This part mounts a servo motor in a robot's forearm and sets the tension of its toothed belt. 400 a year.

Datum: the motor's axis, X toward the driven pulley.
- The forearm has a flat face with a window of 70 mm (X) by 88 mm. Round it are M5 threads at X −45, Y ±22 and X 45, Y ±33.
- The motor hangs in the window behind the part. It is 60 mm square, with a pilot of 50 × 3 mm and four 4.5 mm holes on a 70 mm circle. Its screws are M4 × 12 and come from the motor's side through a 6 mm flange.
- The pulley on its shaft is 52 mm over the rims.
- The belt runs toward +X, 50 mm wide over both strands, 20 mm above the face. The part must be fixed with the belt in place.
- Travel along X: 2.5 mm either way. Tension: 80 N, pulled toward −X.

Everything lies flat between motor and forearm, so a laser-cut S235 plate will do. It is 6 mm thick because the motor's M4 screws reach 6 mm past their flange; the plate is threaded for them.

The middle is open to 54 mm. That clears the 50 mm pilot and lets the pulley pass, so the motor can be withdrawn with its pulley on.

Each M5 gets a slot 5.5 mm wide with 5 mm between its end centres, which gives the 2.5 mm either way. At Y ±33 the front screws' heads start 29 mm from the centreline, outside the belt's 25 mm, so a key reaches them with the belt on.

For the tension, a spring balance at X −46 pulls the plate back with 80 N while the screws are tightened. A plain hole there couldn't take its hook: the window ends at X −35, so the forearm's face closes the hole 6 mm down. The hole is therefore an M6 thread with a 5 mm core. An M6 × 20 screw goes five turns into it, which keeps its end 1 mm clear of the forearm. The other 15 mm stand up as a post for the hook, and the screw comes out afterwards.

The outline keeps 11 mm round each slot's centre.

The part in CadQuery (millimetres):

```python
"""J5 motor plate. Slid forward, it gives the belt slack to go on together with both pulleys. A spring balance, hooked to a screw in its rear thread, then pulls it back with 80 N while its screws are tightened."""

import cadquery as cq

CLEARANCE = {5: 5.5}
SERVO_400W = dict(pcd=70, screw=4)
PULLEY = dict(rim=52)
MOTOR_PLATE = dict(t=6, screws=[(-45, 22), (-45, -22), (45, -33), (45, 33)], rim=11, slot=5, hook=-46)  # its front screws stand beside the belt

mount = (
    cq.Workplane("XY")
    .polyline(MOTOR_PLATE["screws"])
    .close()
    .offset2D(MOTOR_PLATE["rim"])
    .extrude(MOTOR_PLATE["t"])
    .faces(">Z")
    .workplane(origin=(0, 0, MOTOR_PLATE["t"]))
    .hole(PULLEY["rim"] + 2)
    .pushPoints(MOTOR_PLATE["screws"])
    .slot2D(MOTOR_PLATE["slot"] + CLEARANCE[5], CLEARANCE[5])
    .cutThruAll()
    .polarArray(SERVO_400W["pcd"] / 2, 45, 360, 4)
    .hole(SERVO_400W["screw"])
    .pushPoints([(MOTOR_PLATE["hook"], 0)])
    .hole(6)  # for the screw that takes the spring balance's hook
)

result = mount
```
